- Supports the right cheek of a robot's bending wrist, and lets a drive shaft pass through its middle.
- Datum: the wrist centre, measured outward along the bend axis.
- Fixed nose: flat face at 48 mm, 110 mm across, bore 54 mm. Six M6 screws come from outside on an 88 mm circle, at 0°, ±30°, 180° and 180° ± 30°. They also clamp the nose to a reducer, with 15 kN each.
- Cheek: starts at 62 mm and turns on a bearing 50 × 65 × 7 from 62.5 to 69.5 mm, held by a snap ring (groove 48.8 × 1.6).
- Shaft: 12 mm, in two bearings 12 × 28 × 8 that start at 24.5 and 62 mm.
- A 6 mm pin through the cheek, 47 mm from the axis at 270°, marks zero.
- Radial load up to 4.3 kN. Its mass counts against the payload; 400 a year.

All the seats share one axis, so the part is turned from bar in two chuckings, with only the flange's holes cut on the mill.

Aluminium keeps the wrist light, but the screws decide the alloy. An M6 head bears on about 44 mm², and 15 kN makes that 340 MPa. That is over what 6061-T6 stands and within 7075-T6.

A 54 mm pilot, 10 mm long with 0.04 mm of room, centres the part in the nose. The flange is 108 × 12 mm. Its 8 mm counterbores sink the heads below its face, which passes 2 mm from the turning cheek.

Outside it, a 55 mm shoulder and a 50 mm journal carry the cheek's bearing, its middle 6 mm from the flange, so bending stays small. Inside, a 23 mm bore links the two 28 mm bearing seats. The inner one sits in a 38 mm neck with 5 mm of wall. A reamed hole 7 mm deep takes the zero pin.

CAD program (OpenSCAD, mm):

```openscad
// Trunnion.

$fn = 180;

eps = 0.5;

SLIP = 0.04;
SNUG = 0.012;
CLEAR_6 = 6.6;
SUNK_6 = 11;  // counterbores

// Zero hole
ZERO_D = 6;
ZERO_DEEP = 7;
ZERO_B_Z = -47;

WAVE_B_OUT_PCD = 88;

NOSE_RIGHT = 48;
NOSE_ROOM = 54;

YOKE_SIDE = 62;

TRUNNION_D = 108;
TRUNNION_T = 12;
TRUNNION_JOURNAL = 50;
TRUNNION_BEARING_WIDTH = 7;
TRUNNION_END = 75;

// SW 50, behind the trunnion's bearing
SNAP_RING_GROOVE = 48.8;
SNAP_RING_SLOT = 1.6;

CROSS_BEARINGS = [24.5, 62];  // where the drive shaft's two bearings start
CROSS_SEAT = 28 - SNUG;  // ball bearings 6001
CROSS_BEARING_WIDTH = 8;

TRUNNION_FACE = NOSE_RIGHT + TRUNNION_T;
RING_GROOVE = YOKE_SIDE + 0.5 + TRUNNION_BEARING_WIDTH;

HUB_D = 38;
SHOULDER_D = 55;
PASSAGE_D = 23;
BOLT_SUNK = 8;
EDGE = 0.5;
SPIGOT_EDGE = 0.8;
RIM_EDGE = 1;

module trunnion_profile() {
    seat = CROSS_SEAT / 2;
    hub = HUB_D / 2;
    spigot = (NOSE_ROOM - SLIP) / 2;
    rim = TRUNNION_D / 2;
    shoulder = SHOULDER_D / 2;
    journal = (TRUNNION_JOURNAL + SNUG) / 2;
    groove = SNAP_RING_GROOVE / 2;
    passage = PASSAGE_D / 2;
    start = CROSS_BEARINGS[0];

    polygon([
        // hub
        [seat, start + EDGE], [seat + EDGE, start],
        [hub - EDGE, start], [hub, start + EDGE],
        [hub, NOSE_RIGHT - 10],
        // spigot in the nose
        [spigot - SPIGOT_EDGE, NOSE_RIGHT - 10],
        [spigot, NOSE_RIGHT - 10 + SPIGOT_EDGE],
        [spigot, NOSE_RIGHT],
        // flange
        [rim - EDGE, NOSE_RIGHT], [rim, NOSE_RIGHT + EDGE],
        [rim, TRUNNION_FACE - RIM_EDGE], [rim - RIM_EDGE, TRUNNION_FACE],
        [shoulder, TRUNNION_FACE], [shoulder, YOKE_SIDE + 0.5],
        // journal, with the snap ring's groove
        [journal, YOKE_SIDE + 0.5],
        [journal, RING_GROOVE], [groove, RING_GROOVE],
        [groove, RING_GROOVE + SNAP_RING_SLOT],
        [journal, RING_GROOVE + SNAP_RING_SLOT],
        [journal, TRUNNION_END - EDGE], [journal - EDGE, TRUNNION_END],
        // bearing seats and the passage between them
        [seat + EDGE, TRUNNION_END], [seat, TRUNNION_END - EDGE],
        [seat, CROSS_BEARINGS[1]], [passage, CROSS_BEARINGS[1]],
        [passage, start + CROSS_BEARING_WIDTH],
        [seat, start + CROSS_BEARING_WIDTH]
    ]);
}

// A counterbored through hole, down from its mouth at z = 0
module bolt_hole() {
    translate([0, 0, -TRUNNION_T - eps])
        cylinder(d = CLEAR_6, h = TRUNNION_T + 2 * eps);
    translate([0, 0, -BOLT_SUNK])
        cylinder(d = SUNK_6, h = BOLT_SUNK + eps);
}

// A reamed blind hole with a drilled tip, down from its mouth at z = 0
module zero_hole() {
    bottom = ZERO_DEEP + 1.5;
    rotate_extrude()
        polygon([
            [0, eps], [0, -bottom - 0.3 * ZERO_D],
            [ZERO_D / 2, -bottom], [ZERO_D / 2, eps]
        ]);
}

difference() {
    rotate_extrude() trunnion_profile();

    for (side = [0, 180], a = [-30, 0, 30])
        rotate([0, 0, side + a])
            translate([WAVE_B_OUT_PCD / 2, 0, TRUNNION_FACE])
                bolt_hole();

    translate([0, ZERO_B_Z, TRUNNION_FACE]) zero_hole();
}
```
